Please close off a ring of screw heads on the outside of a robot's arm, so that paint mist doesn't fill their sockets.

The lid lies on a flat cast-iron floor, round the shoulder axis. Twelve M10 heads sit sunk in 18 mm counterbores at 62 mm radius, in three groups of four; the groups span 30° to 90°, 150° to 210° and 270° to 330°. Between the groups the iron is solid and can be tapped. On the axis is a 10 mm grease plug, which service staff must reach with the lid on. A wall rises round the floor at 94 mm radius. A cable harness passes outside, so nothing should stand up far or have a sharp edge.

There is no load but handling. One per robot, 1,500 robots a year.

A flat disc does this job. The counterbores reach out to 62 + 9 = 71 mm, so a radius of 76 mm covers them with 5 mm to spare and stays 18 mm inside the wall.

Three M6 screws at 64 mm radius hold it, at 0°, 120° and 240°. These are the middles of the three gaps between the screw groups, so the threads go into solid iron. A 16 mm hole in the centre leaves room for a key to the plug.

With nothing to carry, 2 mm of DC01 sheet is stiff enough between three screws. It is laser-cut with all its holes in one go and needs no bend. Tumbling takes the edge off, for the harness's sake, and powder coating keeps rust away.

The model, in build123d:

```python
"""Eye cover."""

import math
from typing import NamedTuple
from build123d import *

class Land(NamedTuple):
    """A milled flat: all that stands over the level is taken off between the limits u and v."""
    name: str
    side: str
    level: float
    u: tuple
    v: tuple
    corner: float = 25
    over: float = 7


class Seat(NamedTuple):
    """A round pocket or bore. With fit it is H7 and has a lead-in; cored is its size as cast."""
    name: str
    side: str
    level: float
    d: float
    depth: float
    at: list = [(0, 0)]
    cored: float = 0
    fit: bool = False


class Pocket(NamedTuple):
    """A milled recess inside an outline, from a level down."""
    name: str
    side: str
    level: float
    corners: list
    depth: float


class Holes(NamedTuple):
    """Drilled holes, tapped as deep as thread, or reamed, or under a counterbore of diameter head that starts at over."""
    name: str
    side: str
    level: float
    at: list
    d: float
    depth: float
    thread: float = 0
    head: float = 0
    over: float = 0
    ream: bool = False
    fine: float = 0

    @property
    def pitch(self):
        return self.fine or PITCH[self.d]

    @property
    def drill(self):
        return round(self.d - self.pitch + 0.01, 1) if self.thread else self.d


class Panel(NamedTuple):
    """A flat of a sheet piece. Holes and taps are (u, v, d); a flange is (from, to, angle, Panel), with this flat on its right."""
    corners: list
    holes: list = []
    taps: list = []
    windows: list = []
    flanges: list = []
    relief: bool = False
    nuts: list = []  # M5 self-clinching


def polar(r, angle, centre=(0, 0)):
    return centre[0] + r * math.cos(math.radians(angle)), centre[1] + r * math.sin(math.radians(angle))


def oblong(u0, u1, v0, v1, r=0):
    return [(u0, v0, r), (u1, v0, r), (u1, v1, r), (u0, v1, r)]


def sized(points, d):
    return [(*p, d) for p in points]


LEAD_IN = 0.5
PITCH = {3: 0.5, 4: 0.7, 5: 0.8, 6: 1, 8: 1.25, 10: 1.5, 12: 1.75, 16: 2}
CLINCH = (6.4, 0.9, 8.7, 2)  # M5 self-clinching nut: shank, its length, body, its height
EYE_COVER_SCREWS = [polar(64, angle) for angle in (-120, 0, 120)]
EYE_COVER_FLAT = Panel([(0, 0, 76)], holes=sized(EYE_COVER_SCREWS, 6.6) + [(0, 0, 16)])
COVER_T = 2


def spot(side, level, at=(0, 0)):
    """A place on a face that looks toward side; its z points out of the piece."""
    k = "XYZ".index(side[1])
    normal = [(1 if side[0] == "+" else -1) * (i == k) for i in range(3)]
    return Plane((*at[:k], level, *at[k:]), (0, 1, 0) if k == 0 else (1, 0, 0), tuple(normal)).location


def spots(cut):
    return [spot(cut.side, cut.level, at) for at in cut.at]


def shape(corners, inset=0):
    """A sketch through corners (u, v) or (u, v, radius); one corner alone is a circle."""
    if len(corners) == 1:
        return Face(Wire.make_circle(corners[0][2] - inset, Plane((*corners[0][:2], 0))))
    points = [c[:2] for c in corners]
    clockwise = sum(a[0] * b[1] - a[1] * b[0] for a, b in zip(points, points[1:] + points[:1])) < 0
    face = Face(Wire.make_polygon(points[::-1] if clockwise else points))
    for r in sorted({c[2] for c in corners if len(c) == 3 and c[2]}):
        face = face.fillet_2d(r, [p for p in face.vertices() if any(c[2:] == (r,) and math.dist(c[:2], (p.X, p.Y)) < 0.001 for c in corners)])
    return Face(face.outer_wire().offset_2d(-inset, Kind.INTERSECTION)) if inset else face


def prism(corners, axis, low, high, mode=Mode.ADD):
    """Extrudes an outline, given in the other two coordinates, from low to high along an axis."""
    plane = {"X": Plane.YZ.offset(low), "Y": Plane.XZ.offset(-high), "Z": Plane.XY.offset(low)}[axis]
    extrude(plane * shape(corners), high - low, dir=plane.z_dir, mode=mode)


def spun(points):
    """A solid of revolution about z through (radius, z)."""
    return Solid.revolve(Plane.XZ * shape([p for k, p in enumerate(points) if p != points[k - 1]]), 360, Axis.Z)


def cutter(cut):
    """What one seat or hole takes away."""
    r = cut.d / 2
    if isinstance(cut, Seat):
        lead = LEAD_IN * cut.fit
        return spun([(0, 0), (r + lead, 0), (r, -lead), (r, -cut.depth), (0, -cut.depth)])
    head = [(0, cut.over), (cut.head / 2, cut.over), (cut.head / 2, 0)] if cut.head else [(0, 0)]
    thread = [(r, -cut.thread), (cut.drill / 2, -cut.thread)] if cut.thread else []
    return spun([*head, (r, 0), *thread, (cut.drill / 2, -cut.depth), (0, -cut.depth - 0.3 * cut.drill)])


def machine(cuts):
    """Takes lands, seats and holes out of the part that is being built."""
    for cut in (c for c in cuts if isinstance(c, Land)):
        beyond = cut.level + (cut.over + 1) * (1 if cut.side[0] == "+" else -1)
        prism(oblong(*cut.u, *cut.v, cut.corner), cut.side[1], *sorted((cut.level, beyond)), Mode.SUBTRACT)
    for cut in (c for c in cuts if isinstance(c, Pocket)):
        out = 1 if cut.side[0] == "+" else -1
        prism(cut.corners, cut.side[1], *sorted((cut.level + out, cut.level - out * cut.depth)), Mode.SUBTRACT)
    for kind in (Seat, Holes):
        tools = [place * cutter(cut) for cut in cuts if isinstance(cut, kind) for place in spots(cut)]
        if tools:
            add(tools, mode=Mode.SUBTRACT)


def edge_place(flange):
    (u0, v0), (u1, v1) = flange[:2]
    return Pos(u0, v0) * Rot(0, 0, math.degrees(math.atan2(v1 - v0, u1 - u0)))


def leg_place(flange, t):
    """Where a flange's flat lies, after a bend with an inside radius of one thickness."""
    pivot = 2 * t if flange[2] > 0 else -t
    return edge_place(flange) * Pos(0, 0, pivot) * Rot(flange[2], 0, 0) * Pos(0, 0, -pivot)


def flat(panel, t):
    """The sketch of one flat, with its holes, windows and bend reliefs."""
    openings = [shape(corners) for corners in panel.windows + [[(u, v, d / 2)] for u, v, d in panel.holes + panel.taps + sized(panel.nuts, CLINCH[0])]]
    for flange in panel.flanges * panel.relief:
        w = math.dist(*flange[:2])
        openings.append(edge_place(flange) * shape([(-t, -t), (0, -t), (0, 0), (w, 0), (w, -t), (w + t, -t), (w + t, 12), (-t, 12)]))
    return shape(panel.corners) - openings if openings else shape(panel.corners)


def fold(panel, t, place=Location()):
    """Adds a flat, its bends and its flanges to the part that is being built."""
    extrude(place * flat(panel, t), t, dir=Plane(place).z_dir)
    for flange in panel.flanges:
        edge, up = Plane(place * edge_place(flange)), flange[2] > 0
        section = edge.location * (Plane.XZ * shape(oblong(0, math.dist(*flange[:2]), 0, t)))
        revolve(section, Axis(edge.from_local_coords((0, 0, 2 * t if up else -t)), edge.x_dir if up else -edge.x_dir), abs(flange[2]))
        fold(flange[3], t, place * leg_place(flange, t))


def sheet_piece(panel, t, *cuts):
    with BuildPart() as piece:
        fold(panel, t)
        machine(cuts)
    return piece.part


result = sheet_piece(EYE_COVER_FLAT, COVER_T)
```
